On a mower deck, an engine and a generator stand above a belt drive, and this part carries both. Measure from the engine's shaft axis and the deck's top; y is forward.
- Engine: 15 kg, 14 N m, three M8 bolts on a 203 circle (one straight ahead), with a 50 mm centring boss.
- Generator: 5 kg, shaft at y -295, four M8 bolts 152 apart across and 60 along. On each side, two of them screw into a tapped bar under this part's top, 22 wide, 84 long and 9.5 thick, which slides with the generator. It must slide 21 back and 15 forward for the belt, and lift out with its 76 mm pulley on.
- The pulleys, the larger one 106 across, fill the space from 10 to 30 above the deck.
- The deck has M8 holes 157 to each side, at y -295, -100 and 100.
- A starter relay needs two M5 threads at x 112, y -265 and -325. A cover needs M6 threads in both sides at y -245 and -345, 21 up.
- Shocks of 3 g; 300 a year.

The machines have to stand over a belt, so the part is a bridge: a hat of 3.42 mm S235, laser-cut and folded four times. Its top is 40 mm above the deck, which leaves 6.6 mm over the pulleys. It is 276 mm wide with 30 mm feet for the deck's bolts, and 505 long so that one piece keeps both shafts in line.

At 3 g the engine weighs 440 N. Across the 269 mm span that is 30 N m; if 200 mm of the top's length shares it, less the 50 mm hole for the engine's boss, the stress is about 100 MPa.

The engine's boss sits in a 50.4 mm hole. The generator has four slots with 36 mm of travel, and between them an opening 82 mm wide that lets its pulley through.

Relay and cover screw into pressed-in nuts, since nobody can hold a loose nut inside. Their holes are drilled after folding.

CAD program (CadQuery, mm):

```python
"""Plinth."""

import math
import cadquery as cq

SIDES = (-1, 1)  # left, right
T_WALL = 3.42
BEND = {T_WALL: 4}
CLEAR = {3: 3.4, 4: 4.5, 5: 5.5, 6: 6.6, 8: 9, 10: 11}
CLINCH = {4: (5.4, 7.9, 2), 5: (6.4, 8.7, 2), 6: (8.7, 11, 4)}  # self-clinching nuts: hole, body, height
PLINTH_HALF, PLINTH_HIGH, PLINTH_FOOT, PLINTH_Y = 138, 40, 30, (-375, 130)
PLINTH_BOLT_X, PLINTH_BOLT_Y = 157, (-295, -100, 100)
COVER_SCREW_Y = (-345, -245)
COVER_SCREW_Z = 21
ENGINE_PCD = 203
ENGINE_BOLT_ANGLES = (90, 210, 330)
GENERATOR_Y = -295
GENERATOR_BOLTS = (152, 60)
GENERATOR_SLIDE = (-21, 15)  # slackened from above, it slides back to tension the belt and forward to take it off
SOLENOID_AT, SOLENOID_SCREWS = (112, -295), 30
GENERATOR_PULLEY_D = 76


def polar(radius, angle):
    return radius * math.cos(math.radians(angle)), radius * math.sin(math.radians(angle))


def bends(body, heights, radius):
    """Round the long edges at these heights, leaving the outer edges of the feet square."""
    edges = body.edges("|Y").filter(
        lambda e: abs(e.Center().x) < PLINTH_HALF + 1 and any(abs(e.Center().z - z) < 0.01 for z in heights)
    )
    return edges.fillet(radius)


foot, (rear, front) = PLINTH_HALF + PLINTH_FOOT, PLINTH_Y
middle, slide = (0, GENERATOR_Y + sum(GENERATOR_SLIDE) / 2), GENERATOR_SLIDE[1] - GENERATOR_SLIDE[0]
inside = PLINTH_HALF - T_WALL
section = [
    (foot, 0),
    (foot, T_WALL),
    (PLINTH_HALF, T_WALL),
    (PLINTH_HALF, PLINTH_HIGH),
    (-PLINTH_HALF, PLINTH_HIGH),
    (-PLINTH_HALF, T_WALL),
    (-foot, T_WALL),
    (-foot, 0),
    (-inside, 0),
    (-inside, PLINTH_HIGH - T_WALL),
    (inside, PLINTH_HIGH - T_WALL),
    (inside, 0),
]
body = cq.Workplane("XZ", origin=(0, front, 0)).polyline(section).close().extrude(front - rear)
body = bends(body, (0, PLINTH_HIGH), BEND[T_WALL] + T_WALL)
body = bends(body, (T_WALL, PLINTH_HIGH - T_WALL), BEND[T_WALL])

generator = (
    cq.Workplane("XY", origin=(*middle, 0))
    .slot2D(slide + GENERATOR_PULLEY_D + 6, GENERATOR_PULLEY_D + 6, 90)  # the generator lifts out with its pulley
    .rarray(*GENERATOR_BOLTS, 2, 2)
    .slot2D(slide + CLEAR[8], CLEAR[8], 90)
    .extrude(PLINTH_HIGH + 1)
)
holes = (
    cq.Workplane("XY", origin=(0, 0, -1))
    .circle(50.4 / 2)
    .pushPoints([polar(ENGINE_PCD / 2, a) for a in ENGINE_BOLT_ANGLES])
    .circle(CLEAR[8] / 2)
    .pushPoints([(s * PLINTH_BOLT_X, y) for s in SIDES for y in PLINTH_BOLT_Y])
    .circle(CLEAR[8] / 2)
    .pushPoints([(SOLENOID_AT[0], SOLENOID_AT[1] + s * SOLENOID_SCREWS) for s in SIDES])
    .circle(CLINCH[5][0] / 2)
    .extrude(PLINTH_HIGH + 2)
)
cover_screws = (
    cq.Workplane("YZ")
    .pushPoints([(y, COVER_SCREW_Z) for y in COVER_SCREW_Y])
    .circle(CLINCH[6][0] / 2)
    .extrude(foot, both=True)
)

result = body.cut(generator).cut(holes).cut(cover_screws)
```
